A technician reaches between full switch ports and draws a transceiver out by this handle, with up to 50 N. It holds two steel tangs of the release slider, each 0.5 thick, centred on x ±8.35, from y 0 to 4.8 behind the nose's face and from z -4.5 to 2.15 about the port's axis, with 1.8 holes at y 2.4, z 0.3 and -2.6. Behind y 4.8 each strip runs on into the module as the slider's arm, from z -1.65 to 2.15. The module's snout between them is 14.5 wide; its wider nose begins at y 6.0. A cable plug 12.4 x 7.7 on the axis must pass in and out while the handle is in place. Neighbouring ports leave 19.5 of width and allow nothing below z -8.5. It may reach 50 forward of the nose. Case temperature is 0 to 70 °C, and 50,000 are needed each year.

The handle has to give way beside cables yet pull straight, so I use a hard grade of TPU and mould it over the finished slider. The plastic runs through the tangs' holes: two holes sheared on both faces are 10 mm², so 25 N a side makes 2.5 MPa.

The cheeks are 1.8 thick, which leaves 0.65 over each face of the strip and 0.2 to the snout. They end 0.15 short of the nose and sweep down into two straps 2.2 wide. Those stand 14.4 apart, so the plug passes between them. The loop is 18.8 wide and ends 38 ahead of the nose. Its finger pad lies under the plug's path, but the crossbar stands 0.25 into it and must flex down as the plug passes. The straps deepen from 3.4 to 4.2 toward the module, where the pull bends them most. The lowest 0.8 slopes in at 20° below the parting line.

The model, in CadQuery:

```python
"""Pull tab."""

from math import atan2, cos, sin, tan

import cadquery as cq

AXIS_Z = 7.0
BODY_H = 8.5
BODY_TOP = 4.5
SNOUT_L = 6.0
STRIP_T = 0.5
ARM_Z, ARM_H = BODY_TOP - BODY_H / 2, 3.8
TANG_X = 8.35  # middle of the strip
TANG_Y, TANG_BOTTOM, TANG_HOLE_D = (0, 4.8), -4.5, 1.8
TANG_HOLES = [(sum(TANG_Y) / 2, z) for z in (0.3, -2.6)]
CHEEK_T, CHEEK_TOP = 1.8, 5.65
CHEEK_Y = SNOUT_L - 0.15
LOOP_W, LOOP_H, STRAP_W, STRAP_H = 18.8, 3.4, 2.2, 4.2
BAND_H, BAND_SLOPE = 0.8, 20
LOOP_Y, GRIP_L, GRIP_T = (-38.0, -0.5), 12.0, 1.6


def block(w, ys, z0, z1, r, end_r):
    """A block with rounded corners and top edges, w wide between ys, from z0 to z1."""
    return (
        cq.Workplane("XY", origin=(0, sum(ys) / 2, z0))
        .rect(w, ys[1] - ys[0])
        .extrude(z1 - z0)
        .edges("|Z")
        .fillet(r)
        .faces(">Z")
        .edges()
        .fillet(end_r)
    )


def make_tangs():
    """The slider's tangs, with the start of the arms that run back from them."""
    top, bottom = ARM_Z + ARM_H / 2, ARM_Z - ARM_H / 2
    outline = [(TANG_Y[0], top), (TANG_Y[0], TANG_BOTTOM), (TANG_Y[1], TANG_BOTTOM), (TANG_Y[1], bottom),
               (SNOUT_L, bottom), (SNOUT_L, top)]
    side = cq.Workplane("YZ", origin=(TANG_X - STRIP_T / 2, 0, 0))
    holes = side.pushPoints(TANG_HOLES).circle(TANG_HOLE_D / 2).extrude(STRIP_T)
    return (
        side.polyline(outline)
        .close()
        .extrude(STRIP_T)
        .edges("|X")
        .filter(lambda e: e.Center().y < SNOUT_L - 0.1)
        .fillet(STRIP_T / 2)
        .cut(holes)
        .mirror("YZ", union=True)
    )


def tab_blank():
    """The pull tab without the room of the slider."""
    bottom, (front, back) = -AXIS_Z, LOOP_Y

    # Loop: two straps, which deepen toward the module, and the crossbar; under the parting line a band slopes in
    outer, inner = LOOP_W / 2, LOOP_W / 2 - STRAP_W
    plan = (
        cq.Workplane("XY", origin=(0, 0, bottom + BAND_H))
        .moveTo(outer, back)
        .lineTo(inner, back)
        .lineTo(inner, front + 3 + 2)
        .tangentArcPoint((inner - 2, front + 3), relative=False)
        .lineTo(-inner + 2, front + 3)
        .tangentArcPoint((-inner, front + 3 + 2), relative=False)
        .lineTo(-inner, back)
        .lineTo(-outer, back)
        .lineTo(-outer, front + 4)
        .tangentArcPoint((-outer + 4, front), relative=False)
        .lineTo(outer - 4, front)
        .tangentArcPoint((outer, front + 4), relative=False)
        .close()
    )
    straps = plan.extrude(STRAP_H - BAND_H)
    band = plan.toPending().extrude(-BAND_H, taper=BAND_SLOPE, combine=False)

    # The slope of the straps runs into the flats on either side by arcs of radius 40
    low, high = bottom + LOOP_H, bottom + STRAP_H
    slope = atan2(high - low, -13 - -22)
    run = 40 * tan(slope / 2)  # from a corner to the ends of its arc
    dy, dz = run * cos(slope), run * sin(slope)
    crown = (
        cq.Workplane("YZ", origin=(-LOOP_W, 0, 0))
        .moveTo(front - 1, low)
        .lineTo(-22 - run, low)
        .tangentArcPoint((-22 + dy, low + dz), relative=False)
        .lineTo(-13 - dy, high - dz)
        .tangentArcPoint((-13 + run, high), relative=False)
        .lineTo(1, high)
        .lineTo(1, 0)
        .lineTo(front - 1, 0)
        .close()
        .extrude(2 * LOOP_W)
    )
    loop = straps.union(band).cut(crown)

    def on_rim(e):
        """True for the edges around the top, but not for those across a strap."""
        c = e.Center()
        return c.z > low - 0.01 and (e.BoundingBox().ylen > 0.1 or c.y < front + 3.1)

    loop = loop.edges().filter(on_rim).fillet(1.0)
    loop = (
        loop.edges()
        .filter(lambda e: e.Center().z < bottom + 0.01 and e.Center().y < back - 1)
        .fillet(0.6)
    )

    # Finger pad with two ribs
    pad = bottom + BAND_H / 2
    tab = loop.union(block(LOOP_W - STRAP_W, (front + 1.5, front + GRIP_L), pad, pad + GRIP_T, r=2, end_r=0.5))
    for y in (front + 6, front + 9):
        tab = tab.union(block(10, (y - 0.5, y + 0.5), pad + GRIP_T, pad + GRIP_T + 0.4, r=0.45, end_r=0.3))

    # Cheeks, which sweep up from the straps and hold the slider's tangs
    foot, head = (-12, bottom + LOOP_H), (0, CHEEK_TOP)
    cheeks = (
        cq.Workplane("YZ", origin=(TANG_X - CHEEK_T / 2, 0, 0))
        .moveTo(*head)
        .lineTo(CHEEK_Y, CHEEK_TOP)
        .lineTo(CHEEK_Y, bottom)
        .lineTo(-2, bottom)
        .lineTo(-12, bottom + 1.5)
        .lineTo(*foot)
        .radiusArc(head, -13)
        .close()
        .extrude(CHEEK_T)
        .edges(cq.selectors.NearestToPointSelector((TANG_X, *head)))
        .fillet(2)
        .edges("|X and >Y")
        .fillet(0.8)
        .faces("<X or >X")
        .edges()
        .fillet(0.5)
        .mirror("YZ", union=True)
    )
    return tab.union(cheeks)


result = tab_blank().cut(make_tangs())
```
